This part seals the joint between an electric motor's flat face, 167 mm in diameter, and the gear housing of a mixer drive, which holds fluid grease and vents at 0.1 bar. Measured from the motor's axis, a 114.3 mm pilot passes through the joint, and the housing's opening is drawn out to one side by an arc of 33 mm radius centred 42.6 mm away, joined to the pilot circle by straight tangents; four 9.525 mm screws stand on a 149.2 mm circle, at 45° to the line through the two centres. The joint may be opened when a motor is changed, and 1,500 units are built a year.

Two machined faces pulled together by four screws need only a thin, soft layer to stop grease. Oil-proof gasket card 0.5 mm thick does this, and settles to about 0.4 mm when tightened.

The outside is a plain 167 mm circle, the same as the motor's face, so the gasket is easy to line up and nothing stands out. The window follows the housing's opening with 0.5 mm of play all round, so the card can't hang into the pilot's fit. The screw holes are 10.5 mm.

It is cut in one stroke on a steel-rule die, a cheap tool that suits a flat shape with a curved window. Such a die needs sound webs between cuts: the narrowest here, between a screw hole and the rim, is 3.6 mm. Beside the drawn-out end of the window 7.4 mm remains.

The part in CadQuery (millimetres):

```python
"""Motor gasket."""

from math import acos, cos, pi, radians, sin
import cadquery as cq

PILOT_D = 114.3
BOLT_CIRCLE = 149.2
BOLT_XY = BOLT_CIRCLE / 2 * cos(pi / 4)
BOLTS = [(a * BOLT_XY, b * BOLT_XY) for a, b in ((1, -1), (1, 1), (-1, 1), (-1, -1))]
MOTOR_R = 83.5
MODULE = 1.25
HELIX = 20
PINION_TEETH = 23
COUNTER_TEETH = 41
FACE_MODULE = MODULE / cos(radians(HELIX))
COUNTER = (-FACE_MODULE * (PINION_TEETH + COUNTER_TEETH) / 2, 0)
BOLT_CLEAR = 10.5
LOBE_R = 33
GASKET_T = 0.5
GASKET_PLAY = 0.5


def opening(grow=0.0):
    """The motor's pilot bore, drawn out on one side to let the counter gear in."""
    angle = pi - acos((PILOT_D / 2 - LOBE_R) / -COUNTER[0])
    pilot_r = PILOT_D / 2 + grow
    lobe_r = LOBE_R + grow
    pilot_x, pilot_y = pilot_r * cos(angle), pilot_r * sin(angle)
    lobe_x, lobe_y = COUNTER[0] + lobe_r * cos(angle), lobe_r * sin(angle)
    return (
        cq.Workplane("XY")
        .moveTo(pilot_x, -pilot_y)
        .threePointArc((pilot_r, 0), (pilot_x, pilot_y))
        .lineTo(lobe_x, lobe_y)
        .threePointArc((COUNTER[0] - lobe_r, 0), (lobe_x, -lobe_y))
        .close()
    )


gasket = (
    cq.Workplane("XY")
    .circle(MOTOR_R)
    .pushPoints(BOLTS)
    .circle(BOLT_CLEAR / 2)
    .extrude(GASKET_T)
    .cut(opening(GASKET_PLAY).extrude(GASKET_T))
)

result = gasket
```
